The rear of a table-top forearm rest needs a removable cover. Datum: table top, middle of the rest, x forward.

1. It continues the rest's oval outside: rear end and half width are -166.8 and 79.3 mm at z = 16, -144 and 69 at z = 43, -108 and 61.3 at z = 58.
2. It meets the front shell at x = -82 and stands on the shell's rim at z = 14.5.
3. The forearm's hollow, radius 75 mm, has its bottom at z = 38.5 at the front joint and falls rearward at 10.5 degrees. The arm weighs 30 N.
4. Pillars of the floor tray end at (-128, ±24, 22.5) and bring 2.9 mm tapping screws from below.
5. A 9 mm cable leaves at the rear, centred on the rim. Its strain relief has a groove 11 mm across and 3 mm wide.
6. A 12 mm panel switch sits flush in the flank at (-101.3, -61.6, 31.9), its axis 61.5 degrees off vertical and swung 17 degrees rearward.
7. 150 a year for four years.

A closed, drafted shell wanted 600 times suits injection moulding in ABS, and a 2.8 mm wall carries the forearm's hollow and the flanks alike.

The front edge leans 2 degrees so that it leaves the mould, and stands 0.3 mm off the shell so that the two never bind. Two bosses hang from the roof down to the pillars. They have 1 degree of draft and cored pilot holes 8.2 mm deep, so the screws need no inserts.

The cable's seat is a flat wall 2.8 mm thick with half a hole in the rim. The strain relief is laid in the shell's half, and the cover traps it; no plug has to pass through a hole. The flank slopes away above the seat: with an outline of 7.4 mm radius that ends at the flat wall, less than 0.4 mm of plastic would tie the top 60 degrees of the arch to the roof, and a tug on the cable would tear it. So the outline has a radius of 8.6 mm and reaches 1.2 mm further in, round the 7.2 mm room for the relief's inner flange, which makes the joint 1.4 mm thick. It ends short of the flank's inner face, past which the arch's shoulders would hook on the mould's core. The shell's designer is asked to take the shell's half from 7.4 to 8.6 mm radius as well, or the cover's half would overhang it by 1.2 mm at the rim.

At the switch the curved flank is sunk to a flat, with a matching flat inside, which leaves 3 mm for the nut to clamp. The 12.3 mm hole lies across the mould's pull, so it is drilled afterwards instead of needing a slide.

The part in FreeCAD (millimetres):

```python
"""Tail cover."""

import math

import FreeCAD as App
import Part
from FreeCAD import Vector

REST_ROWS = ((7, -168, 168, 81), (16, -166.8, 167, 79.3), (25, -163.8, 164.5, 76.5), (34, -157, 160.5, 73), (43, -144, 155.5, 69),
             (51, -127, 150, 65), (58, -108, 144, 61.3), (63.5, -88, 138.5, 57.5), (67.3, -66, 132.5, 53.5), (69, -44, 126, 49))
SEAM_Z, DECK_Z, WALL, FULLNESS, TAIL_X, TAIL_Z = 7, 69, 2.8, 2.45, -82, 14.5
TROUGH_R = 75
TROUGH_Z = 38.5
TROUGH_SLOPE = 10.5
TAIL_SCREWS = [(-128, side * 24, 22.5) for side in (1, -1)]
PILOT_DEEP = 8.2
SEAT_T = 2.8
SWITCH_AT, SWITCH_TURN, SWITCH_HOLE, SWITCH_WALL = (-101.3, -61.6, 31.9), (61.5, 0, -17), 12.3, 3


def slope(angle):
    return math.tan(math.radians(angle))


def plan(z, rear, front, half):
    """An outline of the rest: an oval with full ends."""
    power = lambda v: math.copysign(abs(v) ** (2 / FULLNESS), v)
    turns = [math.radians(a - 4 * math.sin(math.radians(4 * a))) for a in range(90, 450, 10)]
    points = [Vector((front + rear) / 2 + (front - rear) / 2 * power(round(math.cos(t), 9)), half * power(round(math.sin(t), 9)), z)
              for t in turns]
    curve = Part.BSplineCurve()
    curve.interpolate(points, PeriodicFlag=True)
    return Part.Wire([curve.toShape()])


def hull(inset=0.0, drop=0.0):
    """The rest's upper body, or that body less a skin."""
    rows = [(z - drop * (z - SEAM_Z) / (DECK_Z - SEAM_Z), a + inset, b - inset, w - inset) for z, a, b, w in REST_ROWS]
    if inset:
        rows[0] = (SEAM_Z - 1, *rows[0][1:])
    return Part.makeLoft([plan(*row) for row in rows], True, False, False, 8)


TROUGH = App.Placement(Vector(TAIL_X, 0, TROUGH_Z), App.Rotation(Vector(0, 1, 0), -TROUGH_SLOPE))  # X runs along its bottom


def trough(more=0.0):
    """The hollow for the forearm."""
    bore = Part.makeCylinder(TROUGH_R + more, 260, Vector(-110, 0, TROUGH_R), Vector(1, 0, 0))
    return bore.transformed(TROUGH.toMatrix())


def tail_room(gap=0.0, low=TAIL_Z):
    """What the tail cover takes of the body; the seam leans for draft."""
    x = lambda z: TAIL_X - gap + (z - TAIL_Z) * slope(2)
    outline = Part.makePolygon([Vector(-200, 100, low), Vector(x(low), 100, low), Vector(x(100), 100, 100),
                                Vector(-200, 100, 100), Vector(-200, 100, low)])
    return Part.Face(outline).extrude(Vector(0, -200, 0))


def post(x, y, z, d, length):
    """A drafted boss, upward from its free end at z."""
    return Part.makeCone(d / 2, d / 2 + length * slope(1), length, Vector(x, y, z))


def roof_bosses(places):
    """Screw bosses that hang from the roof; the pilot holes are cored up to the wall."""
    return [post(*p, 5.6, 16).cut(trough(1.4)).cut(Part.makeCone(1.2, 1.1, PILOT_DEEP, Vector(*p))) for p in places]


GROMMET = App.Placement(Vector(REST_ROWS[0][1] - 0.3, 0, TAIL_Z), App.Rotation(Vector(0, 1, 0), -88))
SWITCH = App.Placement(Vector(*SWITCH_AT),
                       App.Rotation(Vector(0, 0, 1), SWITCH_TURN[2]) * App.Rotation(Vector(1, 0, 0), SWITCH_TURN[0]))


def grommet_seat(start, end, r=8.6):
    """The flat wall that the trunk's strain relief is trapped in, or the room behind it."""
    half = r + 0.6
    touch = math.atan2(half, -9) - math.acos(r / math.hypot(9, half))  # where the flanks meet the round top
    x, y, z = r * math.cos(touch), r * math.sin(touch), -start
    top = Part.Arc(Vector(x, -y, z), Vector(r, 0, z), Vector(x, y, z)).toShape()
    sides = Part.makePolygon([Vector(x, y, z), Vector(-9, half, z), Vector(-9, -half, z), Vector(x, -y, z)])
    seat = Part.Face(Part.Wire([top, *sides.Edges])).extrude(Vector(0, 0, start - end))
    return seat.transformed(GROMMET.toMatrix())


def grommet_hole():
    return Part.makeCylinder(5.6, 8, Vector(0, 0, 1), Vector(0, 0, -1)).transformed(GROMMET.toMatrix())


def tail_moulding():
    cover = hull().cut(trough())
    cover = cover.cut(hull(WALL, 2.5).cut(trough(WALL)))
    cover = cover.fuse(grommet_seat(0, SEAT_T + 1.2))  # it reaches in round the relief's flange, to join the sloping flank
    cover = cover.common(tail_room(0.3))
    cover = cover.cut(grommet_seat(SEAT_T, 7, 7.2)).cut(grommet_hole())
    cover = cover.multiFuse(roof_bosses(TAIL_SCREWS))
    # flat seats for the stop switch and its nut
    nut_seat = Part.makeCone(8.3, 12.3, 4 * slope(24), Vector(0, 0, -SWITCH_WALL))
    switch_seat = Part.makeCone(8.3, 12.3, 4 * slope(24))
    cover = cover.fuse(nut_seat.transformed(SWITCH.toMatrix()))
    cover = cover.cut(switch_seat.transformed(SWITCH.toMatrix()))
    return cover.removeSplitter()


def make_tail_cover():
    hole = Part.makeCylinder(SWITCH_HOLE / 2, 5, Vector(0, 0, -4))
    return tail_moulding().cut(hole.transformed(SWITCH.toMatrix()))


result = make_tail_cover()
Part.show(result)
```
